Please design the backbone of a small motor-driven slide. Datum: x from the left end, y from the centre line, z from the underside.

- Plates close both ends, 310 mm apart. Each has two M5 screws at y ±30, z 10, reaching 11.3 mm in. The left plate also has two 4 mm dowels at y ±20, z 6, 7 mm in.
- A bearing support stands on top, at z 20, from x 268.5 to 292.5. It has 4 mm dowels at x 274.5, y ±25, reaching z 13; M5 screws with slot-6 nuts at x 274.5, y ±15; M4 screws at x 286.5, y ±25, reaching z 12.5.
- Customers use slot-6 nuts below, at y ±10 and ±30, and one row in each side at z 10.

The support brings in 1.27 kN along x at z 41.5. Width limit: 90 mm. Dry indoor use. 1,500 a year, with shorter and longer versions to follow.

All the slots and end holes run along x, so an extrusion gives them for the price of a die, and other lengths are only sawn differently. I take 6063-T6, 80 x 20 mm, anodised clear.

The section has 4.2 mm core holes at y ±30, which are tapped M5 without drilling, 14 mm deep for screws that reach 11.3. Round voids of 3.5 mm at y ±20 are milled to 3.8 mm and then reamed to 4 mm, 7 mm deep, for the left plate's dowels. Further voids keep the walls even.

The two top slots carry the support's M5 pull, so their lips are 3 mm thick; those below and at the sides have 1.8 mm. The M4 holes are tapped to 8.8 mm below the top, 1.3 mm past the screws' ends.

After sawing, the ends are milled to 310 mm. A jig that sits on the support's dowel holes then guides the end holes, so both sets share one reference. The dowel voids are milled from that reference before they are reamed, as a reamer alone would follow them wherever the die put them.

The model, in CadQuery:

```python
"""Base."""

import cadquery as cq

WIDTH = 80
SUPPORT_X = 268.5
EDGE = 0.3  # broken edges, and the mouths of screw holes
PITCH = {3: 0.5, 4: 0.7, 5: 0.8}
DOWEL_D = 4
DOWEL_PILOT = 3.8
DOWEL_SUNK = 7  # from the base's top or end
BASE_L, BASE_H, BASE_R = 310, 20, 1.5
DIE_R = 0.4  # all other corners of the section
SLOT_W = 6.2  # slot 6
SLOT_20 = (1.8, 11, 3.4, 6.1)  # 20-series slot 6: lip, inner width, depth of its upright sides, depth
SLOT_30 = (3, 11.5, 6.2, 9.2)  # 30-series slot 6, for the support's nuts
TOP_SLOT_Y = 15
FOOT_SLOT_PITCH = 20  # four mounting slots below
GROOVE_Y, GROOVE_W, GROOVE_DEEP = 25, 5, 1.5
CORE_Y, CORE_Z, CORE_TAPPED = 30, 10, 14  # core holes for the plates' M5 screws
ROUND_VOID_Y, ROUND_VOID_Z, ROUND_VOID_D = 20, 6, 3.5  # keeps the walls even, and is reamed for the end plate's dowels
MID_VOID = [(2.5, 2), (2.5, 4.2), (6.4, 8.1), (10, 8.1), (10, 10.2), (7.3, 13), (7.3, 18)]  # one half
SIDE_VOID = [(29.5, 14.2), (32.5, 14.2), (35.3, 17), (35.3, 18), (29.5, 18)]
FOOT_TAPPED, FOOT_DRILLED = 8.8, 10  # from the base's top
SUPPORT_T = 12
FOOT_L = 24
FOOT_SCREW_AT = (SUPPORT_T + FOOT_L) / 2
SIDES = (-1, 1)


def bore(at, d, depth, lead_in):
    """A flat-bottomed hole with a chamfered mouth, at the current points."""
    return at.cskHole(d, d + 2 * lead_in, 90, depth)


def mirrored(half):
    """The closed outline whose right half is given."""
    return half + [(-x, y) for x, y in reversed(half)] + half[:1]


def slot_outline(lip, inner, upright, deep):
    """A T-slot that opens toward -y at the origin."""
    return mirrored([(SLOT_W / 2, -1), (SLOT_W / 2, lip), (inner / 2, lip), (inner / 2, upright), (inner / 2 - deep + upright, deep)])


def base_section():
    """The section with sharp corners, without its round holes."""
    section = (
        cq.Sketch()
        .push([(0, BASE_H / 2)])
        .rect(WIDTH, BASE_H)
        .push([cq.Location((s * WIDTH / 2, BASE_H / 2, 0), (0, 0, 1), s * 90) for s in SIDES])
        .polygon(slot_outline(*SLOT_20), mode="s")
        .push([(i * FOOT_SLOT_PITCH, 0) for i in (-1.5, -0.5, 0.5, 1.5)])
        .polygon(slot_outline(*SLOT_20), mode="s")
        .push([cq.Location((s * TOP_SLOT_Y, BASE_H, 0), (0, 0, 1), 180) for s in SIDES])
        .polygon(slot_outline(*SLOT_30), mode="s")
        .push([(s * GROOVE_Y, BASE_H) for s in SIDES])
        .rect(GROOVE_W, 2 * GROOVE_DEEP, mode="s")
        .reset()
        .polygon(mirrored(MID_VOID), mode="s")
    )
    for s in SIDES:
        section = section.polygon([(s * y, z) for y, z in SIDE_VOID + SIDE_VOID[:1]], mode="s")
    return section


base = (
    cq.Workplane("YZ")
    .placeSketch(base_section())
    .extrude(BASE_L)
    .edges("|X and (not ((<Y or >Y) and (<Z or >Z)))")
    .fillet(DIE_R)
    .edges("|X and ((<Y or >Y) and (<Z or >Z))")
    .fillet(BASE_R)
)

far_end = cq.Workplane("YZ", origin=(BASE_L, 0, 0))
near_end = cq.Workplane("ZY")
top = cq.Workplane("XY", origin=(0, 0, BASE_H))

base = (
    base.copyWorkplane(far_end)
    .pushPoints([(s * CORE_Y, CORE_Z) for s in SIDES])
    .hole(5 - PITCH[5])
    .pushPoints([(s * ROUND_VOID_Y, ROUND_VOID_Z) for s in SIDES])
    .hole(ROUND_VOID_D)
)
base = bore(base.pushPoints([(s * CORE_Y, CORE_Z) for s in SIDES]), 5, CORE_TAPPED, EDGE)

base = base.copyWorkplane(near_end)
base = bore(base.pushPoints([(CORE_Z, s * CORE_Y) for s in SIDES]), 5, CORE_TAPPED, EDGE)
# the end plate's dowels
base = bore(base.pushPoints([(ROUND_VOID_Z, s * ROUND_VOID_Y) for s in SIDES]), DOWEL_D, DOWEL_SUNK, EDGE)

base = base.copyWorkplane(top)
# the support's dowels
dowels = [(SUPPORT_X + SUPPORT_T / 2, s * GROOVE_Y) for s in SIDES]
base = bore(base.pushPoints(dowels), DOWEL_D, DOWEL_SUNK, GROOVE_DEEP + EDGE)
base = base.pushPoints(dowels).hole(DOWEL_PILOT, DOWEL_SUNK + 1)
# its foot screws
foot_screws = [(SUPPORT_X + FOOT_SCREW_AT, s * GROOVE_Y) for s in SIDES]
base = bore(base.pushPoints(foot_screws), 4, FOOT_TAPPED, GROOVE_DEEP + EDGE)
base = base.pushPoints(foot_screws).hole(4 - PITCH[4], FOOT_DRILLED)

result = base
```
